In a robot's swivel gearbox this gear drives the output shaft. Heights count up from the shaft's shoulder, 54 mm across, on which the gear rests.
- Mating pinion: 17 teeth, module 3, 20°, hardened, from −2 to 34 mm. Centre distance 153 mm, reduction 5:1.
- Shaft: ground to 45.035 mm, with a key 12 mm wide from 7 to 35 mm.
- A spacer, 54 mm outside, rests on the gear at 36 mm.
- The gearbox lid's underside is also at 36 mm, with a 96 mm hole round the shaft. The teeth must stay 3 mm clear of it.
- Torque: 327 N m continuous, 654 N m peak, in both directions, at up to 89 rpm. Packed with grease.
- 200 a year.

The ratio and centre distance call for 85 teeth of module 3. I turn the blank from 42CrMo4, broach the keyway, hob the teeth, harden them to match the pinion, and grind the bore.

The teeth are 32 mm wide. The pinion overlaps them by 2 mm at each end, so small errors in height don't shorten the contact. At the peak the tooth force is 654 / 0.1275 = 5.1 kN, and the root sees 5,100 / (32 × 3 × 0.43) = 124 MPa.

The rim ends 4 mm under the lid, but the spacer needs a seat at 36 mm, so a 58 mm hub rises those last 4 mm and ends level with the lid's underside.

Ground to 45.000 mm, the bore grips the shaft with 0.035 mm of interference. That is about 79 MPa, and with friction of 0.14 over 32 mm it holds some 1,100 N m. The key is there as a backup, so reversing doesn't hammer it.

The part in build123d (millimetres):

```python
"""Second wheel. The shaft's shoulder, from which heights are counted, lies at z = 329."""

import math
from build123d import *

LEAD_IN = 0.5
BACKLASH = 0.06
KEY = {6: (6, 3.5, 2.8), 8: (7, 4, 3.3), 12: (8, 5, 3.3)}  # DIN 6885 width: height, depth in the shaft, depth in the hub
ROOT_FILLET = {0: 0.15, 0.08: 0.05, 0.25: 0.02}  # what the hob's round tip leaves, at heights over the root, in modules
BASE_TOP = 545
SECOND_STAGE = (3, 17, 85)
CASE_Z = 270
CASE_HEIGHT = 95
BEARINGS = {"61801": (12, 21, 5), "61804": (20, 32, 7), "61806": (30, 42, 7), "61810": (50, 65, 7), "61811": (55, 72, 9), "61907": (35, 55, 10), "6207": (35, 72, 17),
            "BS2-2209": (45, 85, 28), "3904": (20, 37, 13), "3911": (55, 80, 19)}
SET_SCREW_AT = 18
TOP = Plane.XY
NEAR = Plane.XZ
CUT = Mode.SUBTRACT


def sin(degrees):
    return math.sin(math.radians(degrees))


def cos(degrees):
    return math.cos(math.radians(degrees))


def tan(degrees):
    return math.tan(math.radians(degrees))


def polar(radius, angle, about=(0, 0)):
    return about[0] + radius * cos(angle), about[1] + radius * sin(angle)


def outline(corners, inset=0):
    """A polygon through corners (u, v) or (u, v, radius)."""
    with BuildSketch() as sketch:
        points = [c[:2] for c in corners]
        clockwise = sum(a[0] * b[1] - a[1] * b[0] for a, b in zip(points, points[1:] + points[:1])) < 0
        Polygon(*(points[::-1] if clockwise else points), align=None)
        for u, v, radius in (c for c in corners if len(c) > 2 and c[2]):
            fillet(sketch.vertices().sort_by_distance((u, v, 0))[0], radius)
        if inset:
            offset(amount=-inset)
    return sketch.sketch


def oblong(u0, u1, v0, v1, radius=0):
    return outline([(u0, v0, radius), (u1, v0, radius), (u1, v1, radius), (u0, v1, radius)])


def prism(plane, sketch, start, end, draft=0, edge=0, mode=Mode.ADD):
    """Extrudes a sketch between two levels of a plane; it narrows by draft and its far edge is rounded."""
    with BuildPart() as slab:
        extrude(sketch, amount=abs(end - start), dir=(0, 0, 1), taper=draft)
        if edge:
            fillet(slab.faces().sort_by(Axis.Z)[-1].edges(), edge)
    solid = slab.part if end > start else slab.part.mirror(Plane.XY)
    add(solid.moved(plane.offset(start).location), mode=mode)


def discs(plane, d, start, end, at=((0, 0),), mode=Mode.ADD):
    low = plane.offset(min(start, end))
    add([Solid.make_cylinder(d / 2, abs(end - start), low.shift_origin(low.from_local_coords(p))) for p in at], mode=mode)


def holes(plane, d, start, end, at=((0, 0),)):
    discs(plane, d, start, end, at, CUT)


def revolved(points, plane=TOP, at=(0, 0), mode=Mode.ADD):
    """Revolves corners (radius, level) or (radius, level, fillet) about a plane's normal."""
    section = outline(points).moved(Plane.XZ.location)
    with BuildPart() as body:
        revolve(section.faces(), Axis.Z)
    add(body.part.moved(plane.location * Pos(*at)), mode=mode)


def broken(points):
    """Chamfers the square outer corners of an anticlockwise section."""
    points = [p for k, p in enumerate(points) if math.dist(p, points[k - 1]) > 1e-6]
    result = []
    for a, b, c in zip(points[-1:] + points, points, points[1:] + points[:1]):
        into, out = Vector(b) - Vector(a), Vector(c) - Vector(b)
        if b[0] > 0 and min(into.length, out.length) > 2.2 * LEAD_IN and into.normalized().cross(out.normalized()).Z > 0.999:
            result += [tuple(Vector(b) + way.normalized() * LEAD_IN)[:2] for way in (-into, out)]
        else:
            result.append(b)
    return result


def steps(start, *rounds):
    """Section corners of diameters (d, end level) that follow each other from a start level."""
    levels = [start, *(end for _, end in rounds)]
    return [(d / 2, z) for (d, _), a, b in zip(rounds, levels, levels[1:]) for z in (a, b)]


def turned(start, outside, inside=None):
    """A turned body along z: outer and inner diameters (d, end level), rising from start."""
    revolved(broken(steps(start, *outside) + steps(start, *(inside or [(0, outside[-1][1])]))[::-1]))


def keyway(d, width):
    prism(TOP, oblong(0, d / 2 + KEY[width][2], -width / 2, width / 2), -BASE_TOP, BASE_TOP, mode=CUT)


def core_d(module, teeth):
    """The body of a spur gear, just under its roots."""
    return module * (teeth - 2.5) - 0.4


def involute(angle):
    return math.tan(angle) - angle


def gap_angle(module, teeth, r, play):
    """Half the angle, in radians, of a gap between 20 degree involute teeth at a radius; each gear gives half of the play."""
    pitch = module * teeth / 2
    return (math.pi * module + play) / 4 / pitch - involute(math.radians(20)) + involute(math.acos(pitch * cos(20) / r))


def spur_teeth(module, teeth, start, end, play=BACKLASH):
    """Adds a rim of hobbed 20 degree involute teeth; one gap is centred on +x."""
    pitch, root = module * teeth / 2, module * (teeth / 2 - 1.25)
    half = (math.pi * module + play) / 4
    form = math.hypot(root, 1.25 * module / tan(20))

    def flank(r, fill):
        run = math.sqrt(max(r * r - root * root, 0))
        angle = gap_angle(module, teeth, r, play) if r > form else math.atan(run / root) - (run - half + 1.25 * module * tan(20)) / pitch
        return polar(r, math.degrees(angle - fill / r))

    side = [flank(root + module * h, module * ROOT_FILLET.get(h, 0)) for h in (0, 0.08, 0.25, 0.55, 0.9, 1.3, 1.8, 2.25)]
    other, step = [(x, -y) for x, y in side[::-1]], 360 / teeth
    tooth = [Edge.make_spline([Vector(p) for p in other]), Edge.make_three_point_arc(other[-1], (root, 0), side[0]), Edge.make_spline([Vector(p) for p in side]),
             Edge.make_three_point_arc(side[-1], polar(pitch + module, step / 2), Vector(other[0]).rotate(Axis.Z, step))]
    rim = Face(Wire([edge.moved(Rot(0, 0, step * k)) for k in range(teeth) for edge in tooth]), [Wire.make_circle(root - 1.5)])
    add(Solid.extrude(rim.moved(Pos(0, 0, start)), (0, 0, end - start)))


CASE_RIM = CASE_Z + CASE_HEIGHT
SECOND_WHEEL_Z = (CASE_RIM - 36, CASE_RIM - 4)


def keyed_gear(module, teeth, start, outside, bore, key, set_screw=False):
    """A spur gear with a keyway; None among the outer diameters stands for the teeth."""
    turned(start, [(d or core_d(module, teeth), z) for d, z in outside], [(bore, outside[-1][1])])
    keyway(bore, key)
    if set_screw:
        holes(NEAR, 6, 0, 25, [(0, SET_SCREW_AT)])
    levels, toothed = [start, *(z for _, z in outside)], [d for d, _ in outside].index(None)
    spur_teeth(module, teeth, *levels[toothed:toothed + 2])


with BuildPart() as gear:
    keyed_gear(*SECOND_STAGE[::2], SECOND_WHEEL_Z[0], [(None, SECOND_WHEEL_Z[1]), (58, CASE_RIM)], BEARINGS["BS2-2209"][0], 12)

result = gear.part
```
